Pushing this button forward 20 mm opens a toy robot's claw. One design must serve both arms. Datum: shoulder axis on the arm's middle plane; x forward, z up, y sideways.

The forearm's roof lies between z = 19 and 21, with a slot 4.6 mm wide from x = 108.95 to 148.05 whose ends stop the button. The upper jaw turns about (155, 1). Its tail carries a 3.5 mm cross pin 32 mm from there, at 175 degrees when shut and 210 degrees when open; the pin spans y = -2 to 0.9, and the tail itself lies from 0.9 to 2.9.

A return spring, 6.6 mm across, lies at z = 13 and bears on the button at x = 108.4, at y = -6 in one arm and +6 in the other. It pushes back with 3.6 N shut and 8.5 N open. 400,000 a year, small thumbs, no grease.

The button has to turn a straight push into 35 degrees of jaw. A slanted slot does it in one piece: 3.8 mm wide, it runs from the pin's shut place at (123.1, 3.8) to (107.3, -15.0), which is the open place less the 20 mm stroke. Shut, the spring's 3.6 N acts on the jaw with about 24 mm of leverage, or 0.086 N m before friction.

The blade is 4.2 mm thick in the roof's slot. Lower down it is cut back to about 2 mm on one side, where the jaw's tail passes.

Above the roof sits an 18 mm wide thumb pad with two ridges. Below it two wings run under the roof, one at each end, and stop the button from tilting out. The rear wing reaches 9 mm to both sides, so it takes the spring in either arm.

It is moulded upright in ABS. The slanted slot faces sideways, so it costs one side core.

The part in FreeCAD (millimetres):

```python
"""Claw button. Pushed forward against its spring, it opens the claw. X along the arm, Z up, as it is moulded."""

import FreeCAD as App
import Part
from FreeCAD import Vector
from math import atan2, cos, degrees, radians, sin, tan

SIDES = (1, -1)  # toward +y (left) and -y (right)
WALL = 2.0
DRAFT = 1.0  # degrees on skins
RIB_DRAFT, BOSS_DRAFT = 0.6, 0.55  # degrees on ribs and bores, and on tall bosses


def polar(radius, angle, centre=(0, 0)):
    return centre[0] + radius * cos(radians(angle)), centre[1] + radius * sin(radians(angle))


def less(point, origin):
    return point[0] - origin[0], point[1] - origin[1]


def bearing(start, end):
    return degrees(atan2(end[1] - start[1], end[0] - start[0]))


JAW_PIVOTS = [(155, 1), (155, -11)]
JAW_OPEN = 35
JAW_TAIL, JAW_TAIL_ANGLE, JAW_TAIL_Z, JAW_PIN_D = 32.0, 175, -0.9, 3.5  # a slanted slot in the claw's button drives the pin on this tail
CLAW_BUTTON, CLAW_TRAVEL = (109, 128), 20.0
CLAW_SPRING = (108.4, 151, 13)
CLAW_WING_Y = 18.6


def rim(corners, inset=0.0, z=0.0):
    """The edges round corners (x, y) or (x, y, radius), set in all round."""
    if sum(a[0] * b[1] - b[0] * a[1] for a, b in zip(corners, corners[1:] + corners[:1])) < 0:
        corners = corners[::-1]
    points, ends = [Vector(c[0], c[1], z) for c in corners], []
    for k, corner in enumerate(corners):
        come = (points[k] - points[k - 1]).normalize()
        go = (points[(k + 1) % len(points)] - points[k]).normalize()
        turn = atan2(come.cross(go).z, come.dot(go))
        inward = Vector(-come.y - go.y, come.x + go.x, 0).normalize()
        tip, hand = points[k] + inward * (inset / cos(turn / 2)), 1 if turn > 0 else -1
        if len(corner) > 2:
            radius = max(corner[2] - hand * inset, 0.3)
            run = radius * tan(abs(turn) / 2)
            ends.append((tip - come * run, tip + inward * (hand * radius * (1 / cos(turn / 2) - 1)), tip + go * run))
        else:
            ends.append((tip,))
    edges = []
    for here, there in zip(ends, ends[1:] + ends[:1]):
        if len(here) > 1:
            edges.append(Part.Arc(*here).toShape())
        edges.append(Part.LineSegment(here[-1], there[0]).toShape())
    return edges


def outline(corners):
    return Part.Face(Part.Wire(rim(corners)))


def box(x0, x1, y0, y1, radius=None):
    return [(x, y, radius) if radius else (x, y) for x, y in ((x0, y0), (x1, y0), (x1, y1), (x0, y1))]


def lean(height, draft=DRAFT):
    return abs(height) * tan(radians(draft))


def flank(low, high):
    """The face between two edges of a loft: a true plane or cone where it is one."""
    a, b = [v.Point for v in low.Vertexes]
    d, c = [v.Point for v in high.Vertexes]
    if not isinstance(low.Curve, Part.Circle):
        return Part.Face(Part.makePolygon([a, b, c, d, a]))
    centre, up = low.Curve.Center, Vector(0, 0, 1)
    if (high.Curve.Center - centre).cross(up).Length < 1e-7:
        return Part.LineSegment(a, d).toShape().revolve(centre, up, degrees(low.Length / low.Curve.Radius))
    return Part.makeRuledSurface(low, high)


def lofted(corners, levels):
    """A solid through levels (z, inset) of an outline."""
    rims = [rim(corners, inset, z) for z, inset in levels]
    flanks = [flank(*pair) for low, high in zip(rims, rims[1:]) for pair in zip(low, high)]
    return Part.Solid(Part.Shell([Part.Face(Part.Wire(rims[0])), *flanks, Part.Face(Part.Wire(rims[-1]))]))


def tapered(corners, start, end, draft=RIB_DRAFT):
    """An outline drawn from start to end, narrowing by its draft."""
    return lofted(corners, [(start, 0), (end, lean(end - start, draft))])


def walls(height, edge=1.5, start=0.0):
    """Levels of a drafted wall that ends in a chamfer."""
    return [(start, 0), (height - edge, lean(height - edge - start)), (height, lean(height - edge - start) + edge)]


JAW_PIN = polar(JAW_TAIL, JAW_TAIL_ANGLE, JAW_PIVOTS[0])
CLAW_SLOT = JAW_PIN, less(polar(JAW_TAIL, JAW_TAIL_ANGLE + JAW_OPEN, JAW_PIVOTS[0]), (CLAW_TRAVEL, 0))  # where the pin stands in the button, shut and open


def profiled(corners, near, far):
    """A solid drawn along Y through an outline in X and Z."""
    face = outline(corners).rotated(Vector(0, 0, 0), Vector(1, 0, 0), 90)
    return face.translated(Vector(0, near, 0)).extrude(Vector(0, far - near, 0))


def claw_slot(near, far):
    (shut, wide_open), r = CLAW_SLOT, JAW_PIN_D / 2 + 0.15
    way = bearing(shut, wide_open)
    first, last = polar(-r - 0.3, way, shut), polar(r + 0.3, way, wide_open)
    corners = [polar(r, way - 90, first), polar(r, way - 90, last), polar(r, way + 90, last), polar(r, way + 90, first)]
    return profiled([(*corner, r - 0.1) for corner in corners], near, far)


start, end = CLAW_BUTTON
(_, (x, low)), top, wing, heel = CLAW_SLOT, 21.15, CLAW_WING_Y, CLAW_SPRING[0] - 2.6

button = profiled([(start, top), (start, wing), (heel, wing), (x - 3.9, 11), (x - 3.6, low - 4, 3), (x + 3, low - 4, 2), (end - 0.3, JAW_PIN[1] - 2, 4),
                   (end - 0.1, wing - WALL), (end + 1, wing - WALL), (end + 1, wing), (end, wing), (end, top)], -3, 3)
button = button.common(lofted(box(90, 140, -2.1, 2.1), [(low - 5, lean(wing - low + 5, BOSS_DRAFT)), (wing, 0), (top + 0.5, 0)]))
button = button.cut(tapered(box(90, 140, -JAW_TAIL_Z - 0.7, 5), low - 5, 8.5, 0.55))  # the jaw's tail lies beside the blade
button = button.cut(claw_slot(-5, 5))

parts = [
    tapered(box(heel, CLAW_SPRING[0], -9, 9), wing, CLAW_SPRING[2] - 3.2),  # two wings run under the forearm's roof; the rear one bears on the spring
    tapered(box(end + 0.3, end + 3.3, -9, 9), wing, wing - WALL),
    lofted(box(start, end, -9, 9, 1), walls(top + 2.8, 1.2, top)),
]
for side in SIDES:
    ridge = profiled([(start + 3, top + 2), (start + 6, top + 7, 4), (end - 6, top + 7, 4), (end - 3, top + 2)], -9, 9)
    parts.append(ridge.common(tapered(box(start, end, side * 4.2 - 1.6, side * 4.2 + 1.6), top + 1, top + 10, 3)))

result = button.multiFuse(parts).removeSplitter()
Part.show(result)
```
